A toy turtle's hollow head and neck nod 6 degrees each way on a fixed 2.4 mm cross pin, and this piece is their left half. Taking the pin's axis and the toy's middle plane as datum, it closes on a right half of 0.3 mm sheet, which has five pockets in its seam, two on top and three underneath, each with a notch 2.5 mm wide; a lever 4 mm wide and 0.8 mm thick crosses both seams of the neck 4 mm behind the pin, a link reaches it from behind, above the neck, at a point 12.5 mm behind the pin and 19 mm above it, and the neck swings between walls 9.9 mm from the middle. A 0.8 mm cord must stay threaded through the mouth, 50 mm ahead of the pin and 38 mm above it, a child may push the nose with 10 N, and 100,000 are needed a year for indoor use.

A hollow head with a narrower neck cannot be drawn in one piece, so it is split on its middle plane and each half is a shallow drawing, about 12 mm deep, in 0.3 mm DC01 steel. The neck is 9.6 mm wide on this side, which leaves 0.3 mm to the wall beside it, and its rear end, hidden inside the toy's body, is simply left open; the link meets the lever above the neck and needs no way in.

Where the wall meets the seam it runs square to the middle plane, so five tabs, 2.2 mm wide, can continue straight out of it. They pass the right half's notches and fold 1.3 mm into its pockets, without solder.

Small notches in the seam, 4.1 mm long, take half the lever's thickness and make it turn with the head. The pin hole is 2.55 mm, for free swinging. At the mouth a closed eyelet, 3.8 × 1.2 mm, holds the cord even when it hangs slack. The eye is embossed in the same pressing.

The part in FreeCAD (millimetres):

```python
"""Head left. X forward, y to the toy's left, z up; the middle plane is y = 0, and the pin's axis lies along y at x = 58, z = 15."""

import math
import FreeCAD as App
import Part
from FreeCAD import Vector

TIN = 0.3
HEAD_ORIGIN, HEAD_RISE = (65, 0, 18), 40
HEAD_ROWS = [
    (-20, 4.5, 30.5, 9.6, 2.4),
    (-13, -1.4, 24.4, 9.6, 2.4),
    (-6, -7.3, 18.5, 9.6, 2.4),
    (1, -13.2, 12.6, 9.6, 2.4),
    (7, -17, 8.2, 9.6, 2.4),
    (12, -16.4, 7.0, 9.6, 2.4),
    (17, -13.5, 8.8, 9.8, 2.4),
    (23, -9.5, 13.8, 10.4, 2.4),
    (28, -6.8, 18.0, 11.3, 2.5),
    (34, -6.9, 20.8, 12.1, 2.6),
    (41, -7.6, 21.6, 12.2, 2.6),
    (47, -7.6, 20.9, 11.2, 2.6),
    (52, -6.2, 19.4, 9.6, 2.5),
    (56, -1.8, 17.8, 7.9, 2.4),
    (60, 3.0, 16.2, 5.8, 2.3),
    (63, 6.9, 14.2, 3.6, 2.1),
    (64.2, 9.2, 12.6, 1.8, 2),
    (64.6, 10.3, 11.7, 0.7, 2),
]
NECK_END = 49.5  # x of the neck's open end
EYE = (94.5, 60)  # x, z
EYE_BALL, EYE_SOCKET = (1.5, 3.2), (1.0, 6.5)  # height or depth, radius
HEAD_TABS = [(3, 1), (51, 1), (53, -1), (36, -1), (5, -1)]  # along the axis; on top or underneath
HEAD_TAB_WIDTH, HEAD_TAB_FOLD = 2.2, 1.3
MOUTH = (108.1, 53)  # the rein is threaded through an eyelet in each half, behind the bridge that is left at the seam
EYELET, EYELET_Y = (3.8, 1.2), 3.3  # length across the snout and height; its middle
RUN = 0.15
NECK = (58, 15)
PIN_D = 2.4
LEVER_T = 0.8
LEVER_X = 54
LEVER_WIDTH = 4


def through(rows, steps):
    """Rows on a smooth curve through the given ones, so many steps from each to the next. The first two columns are its plane."""
    spans = [math.dist(a[:2], b[:2]) for a, b in zip(rows, rows[1:])]
    rates = [[(v - u) / h for u, v in zip(a, b)] for a, b, h in zip(rows, rows[1:], spans)]
    slopes = [rates[0], *([(p * g + q * h) / (g + h) for p, q in zip(a, b)] for a, b, h, g in zip(rates, rates[1:], spans, spans[1:])), rates[-1]]
    out = []
    for k, (h, count) in enumerate(zip(spans, steps)):
        for t in (i / count for i in range(count)):
            out.append([(1 + 2 * t) * (1 - t) ** 2 * a + t * (1 - t) ** 2 * h * p + t * t * (3 - 2 * t) * b + t * t * (t - 1) * h * q
                        for a, b, p, q in zip(rows[k], rows[k + 1], slopes[k], slopes[k + 1])])
    return out + [list(rows[-1])]


def bell(distance, width, power=2):
    return math.exp(-abs(distance / width) ** power)


def ease(t):
    t = min(max(t, 0), 1)
    return t * t * (3 - 2 * t)


def sunk(rings, depth):
    """The rings of a loft, moved into it along its normal by depth(ring, point)."""
    out = []
    for j, ring in enumerate(rings):
        before, after, moved = rings[max(j - 1, 0)], rings[min(j + 1, len(rings) - 1)], []
        for i, p in enumerate(ring):
            a = [v - u for u, v in zip(ring[i - 1], ring[(i + 1) % len(ring)])]
            b = [v - u for u, v in zip(before[i], after[i])]
            normal = (a[1] * b[2] - a[2] * b[1], a[2] * b[0] - a[0] * b[2], a[0] * b[1] - a[1] * b[0])
            step = depth(j, i) / math.hypot(*normal)
            moved.append(tuple(c - step * n for c, n in zip(p, normal)))
        out.append(moved)
    return out


def level(ring, z):
    return [(p[0], p[1], z) for p in ring]


def loop(points, parts):
    """A closed smooth section through the points, in so many edges."""
    count = len(points) // parts
    edges = []
    for k in range(parts):
        run = [points[(k * count + i) % len(points)] for i in range(count + 1)]
        ways = [(points[(i + 1) % len(points)] - points[i - 1]) * 0.5 for i in (k * count, (k + 1) * count % len(points))]
        curve = Part.BSplineCurve()
        curve.interpolate(Points=run, InitialTangent=ways[0], FinalTangent=ways[1], Parameters=[float(i) for i in range(count + 1)])
        edges.append(curve.toShape())
    return Part.Wire(edges)


def frame_at(origin, x_dir, z_dir):
    return App.Placement(origin, App.Rotation(x_dir, z_dir.cross(x_dir), z_dir, "ZXY"))


def head_frame():
    rise = math.radians(HEAD_RISE)
    return frame_at(Vector(*HEAD_ORIGIN), Vector(0, 1, 0), Vector(math.cos(rise), 0, math.sin(rise)))


def head_rows():
    return through([(s, w, under, upper, n) for s, under, upper, w, n in HEAD_ROWS], [max(round((b[0] - a[0]) / 1.3), 2) for a, b in zip(HEAD_ROWS, HEAD_ROWS[1:])])


def head_tab_places():
    """A placement at each tab of the head's seam: x points into the head, z along +y."""
    frame, rows, places = head_frame(), head_rows(), []
    for along, way in HEAD_TABS:
        k = min(range(len(rows)), key=lambda i: abs(rows[i][0] - along))
        before, at, after = (frame.multVec(Vector(0, rows[i][3 if way > 0 else 2], rows[i][0])) for i in (k - 1, k, k + 1))
        places.append(frame_at(at, Vector(0, way, 0).cross(after - before), Vector(0, 1, 0)))
    return places


def head_body(wall=0):
    """Head and neck as a solid, or with wall the room inside."""
    frame, rows, rings = head_frame(), head_rows(), []
    for s, w, under, upper, n in rows:
        ring = []
        for t in (2 * math.pi * (i + 0.5) / 64 for i in range(64)):
            k = (abs(math.cos(t)) ** n + abs(math.sin(t)) ** n) ** (-1 / n)
            ring.append((w * k * math.cos(t), (under + upper) / 2 + (upper - under) / 2 * k * math.sin(t), s))
        rings.append(ring)

    def eye(j, i):
        p = frame.multVec(Vector(*rings[j][i]))
        off = math.dist((p.x, p.z), EYE)
        return (EYE_SOCKET[0] * bell(off, EYE_SOCKET[1], 3) - EYE_BALL[0] * bell(off, EYE_BALL[1])) * ease(abs(p.y) / 5)

    rings = sunk(sunk(rings, eye), lambda j, i: wall)
    rings[0], rings[-1] = level(rings[0], rows[0][0] + wall), level(rings[-1], rows[-1][0] - wall)
    sections = [loop([frame.multVec(Vector(*p)) for p in ring], 4) for ring in rings]
    return Part.makeLoft(sections, True, False, False, 8)


def tab_length(fold):
    """The length of a body tab that passes one sheet and is folded so far behind it."""
    return 2 * TIN + fold - TIN / 2


def eyelet():
    """The hole for the rein in this half of the snout."""
    x, y, z = MOUTH[0] - 2, EYELET_Y, MOUTH[1]
    r = EYELET[1] / 2
    end = EYELET[0] / 2
    a, b = Vector(x, y - end + r, z - r), Vector(x, y + end - r, z - r)
    c, d = Vector(x, y + end - r, z + r), Vector(x, y - end + r, z + r)
    outline = Part.Wire([
        Part.LineSegment(a, b).toShape(),
        Part.Arc(b, Vector(x, y + end, z), c).toShape(),
        Part.LineSegment(c, d).toShape(),
        Part.Arc(d, Vector(x, y - end, z), a).toShape(),
    ])
    return Part.Face(outline).extrude(Vector(5, 0, 0))


def head_side():
    """The room on one side of the seam to which a half is trimmed."""
    room = Part.makeBox(70, 20, 80, Vector(NECK_END, 0, 0))
    # notches for the lever
    width, thick = LEVER_WIDTH + 0.1, LEVER_T + 0.1
    notch = Part.makeBox(width, thick, 40, Vector(LEVER_X - width / 2, -thick / 2, NECK[1] - 20))
    return room.cut(notch)


def head_tabs():
    """The stretches of the left half's seam that run on as tabs."""
    tab = Part.makePlane(2, HEAD_TAB_WIDTH, Vector(-1, -HEAD_TAB_WIDTH / 2, 0))
    return Part.makeCompound([tab.transformed(place.toMatrix()) for place in head_tab_places()])


def head_half():
    pin = Part.makeCylinder((PIN_D + RUN) / 2, 30, Vector(NECK[0], -15, NECK[1]), Vector(0, 1, 0))
    half = head_side().common(head_body())
    return half.cut(head_body(TIN)).cut(pin).cut(eyelet())


folded = True

half = head_half()
seam = Part.makeCompound([f for f in half.Faces if abs(f.CenterOfMass.y) < 0.001])
length = 2 * TIN if folded else tab_length(HEAD_TAB_FOLD)
tabs = [f.extrude(Vector(0, -length, 0)) for f in seam.common(head_tabs()).Faces]
if folded:
    fold = Part.makeBox(HEAD_TAB_FOLD - 0.2 * TIN, HEAD_TAB_WIDTH, TIN, Vector(0.7 * TIN, -HEAD_TAB_WIDTH / 2, -2 * TIN))
    tabs += [fold.transformed(place.toMatrix()) for place in head_tab_places()]

result = half.multiFuse(tabs).removeSplitter()
Part.show(result)
```
